- Job: the intermediate shaft of a robot's main gearbox. It takes torque from a wheel and drives the output gear at 10 to 1.
- Positions along the shaft, from the outer face of the first bearing:
  - roller bearings 15 × 35 × 11 mm at 0 to 11 and 70 to 81
  - output gear at 15 to 47: 150 teeth, module 1.5, 20°, profile shift −0.4, centre distance 123.66 mm
  - wheel hub at 51 to 68, bore 18 mm, pressed on, with a 6 × 6 × 14 mm key
- Load: 700 Nm peak at the output gear, either way; about 200 rpm.
- Runs in oil.
- The shop cannot grind gear teeth.
- 3,600 a year.

Ten to one against 150 teeth makes this a 15-tooth pinion. Unshifted, 15 teeth would be undercut, so it takes +0.4, which also matches the gear's −0.4 and keeps the nominal centre distance of 123.75 mm. The shafts are set 0.09 mm closer, to take up play, for the teeth of both gears are made 0.04 mm thin.

The teeth are cut into the shaft itself. Their root is 19.95 mm across, and a separate pinion would leave little wall over a shaft. The neighbouring diameters, 19 and 18.02 mm, lie below that root, so the hob runs out freely and no neck weakens the shaft. The teeth run from 13 to 51 mm, past both sides of the gear and up to the wheel, which they locate.

The peak tooth force is 700 / 0.1125 / cos 20° = 6.6 kN. Between bearing centres 70 mm apart it bends the shaft with 107 Nm, or 138 MPa at the tooth root.

16MnCr5 is turned, keyed, hobbed and case-hardened for hard flanks over a tough core. The bearing seats are then ground to 15.01 mm and the wheel's seat to 18.02 mm, all true to the teeth, and the teeth are honed.

CAD program (CadQuery, mm):

```python
"""Pinion shaft, along Z. The outer face of the first bearing, the brief's zero, is at z = 103."""

from math import acos, cos, degrees, pi, radians, sin, tan
import cadquery as cq

lead_in = 0.5
cut_play, honing_stock = 0.04, 0.005  # in modules a mesh; off each flank
K5 = 0.01
key_width = 6
key_length = 14

module, teeth, shift = 1.5, 15, 0.4
z0, z1 = 116, 154
pinion_bearings = (103, 173)
shaft_end = 184
key_middle, key_floor = 163.5, 5.5

outer = module * (teeth + 2 + 2 * shift) / 2
root = outer - 2.25 * module
bearing_r, shoulder_r, key_seat_r = (15 + K5) / 2, 19 / 2, 18.02 / 2


def polar(r, angle):
    return r * cos(radians(angle)), r * sin(radians(angle))


def thinning(module):
    """By how much a finished tooth is thinner than one without play."""
    return cut_play * module / 2 + 2 * honing_stock


def half_tooth(module, teeth, shift, play, r):
    """Half the angle that a 20 degree involute tooth takes up at radius r."""
    pressure = radians(20)
    local = acos(min(1, module * teeth / 2 * cos(pressure) / r))
    return degrees((pi / 2 + 2 * shift * tan(pressure) - play / module) / teeth + tan(pressure) - pressure - tan(local) + local)


def tooth_gaps():
    """What is cut from the blank to leave the spur teeth, one of them on +X. Under the base circle a flank is radial."""
    foot = module * teeth / 2 * cos(radians(20))
    radii = [foot + (outer + 0.05 - foot) * share for share in (0, 0.1, 0.25, 0.45, 0.7, 1)]
    halves = [half_tooth(module, teeth, shift, thinning(module), r) for r in radii]
    pitch_angle = 360 / teeth

    gaps = (
        cq.Workplane("XY", origin=(0, 0, z0))
        .circle(outer + 1)
        .moveTo(*polar(root, halves[0] - pitch_angle))
    )
    for k in range(teeth):
        middle = k * pitch_angle
        rising = [polar(r, middle - h) for r, h in zip(radii, halves)]
        falling = [polar(r, middle + h) for r, h in zip(radii, halves)][::-1]
        gaps = (
            gaps.lineTo(*polar(root, middle - halves[0]))
            .lineTo(*rising[0])
            .spline(rising[1:], includeCurrent=True)
            .lineTo(*falling[0])
            .spline(falling[1:], includeCurrent=True)
            .lineTo(*polar(root, middle + halves[0]))
        )
    return gaps.close().extrude(z1 - z0)


# Edges that lead into a mate are chamfered.
pinion_shaft_outside = [
    (0, pinion_bearings[0]),
    (bearing_r - lead_in, pinion_bearings[0]),
    (bearing_r, pinion_bearings[0] + lead_in),
    (bearing_r, 114),
    (shoulder_r - lead_in, 114),
    (shoulder_r, 114 + lead_in),
    (shoulder_r, z0),
    (outer - lead_in, z0),
    (outer, z0 + lead_in),
    (outer, z1 - lead_in),
    (outer - lead_in, z1),
    (key_seat_r, z1),
    (key_seat_r, pinion_bearings[1] - lead_in),
    (key_seat_r - lead_in, pinion_bearings[1]),
    (bearing_r, pinion_bearings[1]),
    (bearing_r, shaft_end - lead_in),
    (bearing_r - lead_in, shaft_end),
    (0, shaft_end),
]

shaft = (
    cq.Workplane("XZ")
    .polyline(pinion_shaft_outside)
    .close()
    .revolve(360, (0, 0, 0), (0, 1, 0))
)

keyseat = (
    cq.Workplane("YZ", origin=(key_floor, 0, key_middle))
    .slot2D(key_length, key_width, 90)
    .extrude(9 - key_floor + 0.1)
)

result = shaft.cut(tooth_gaps()).cut(keyseat)
```
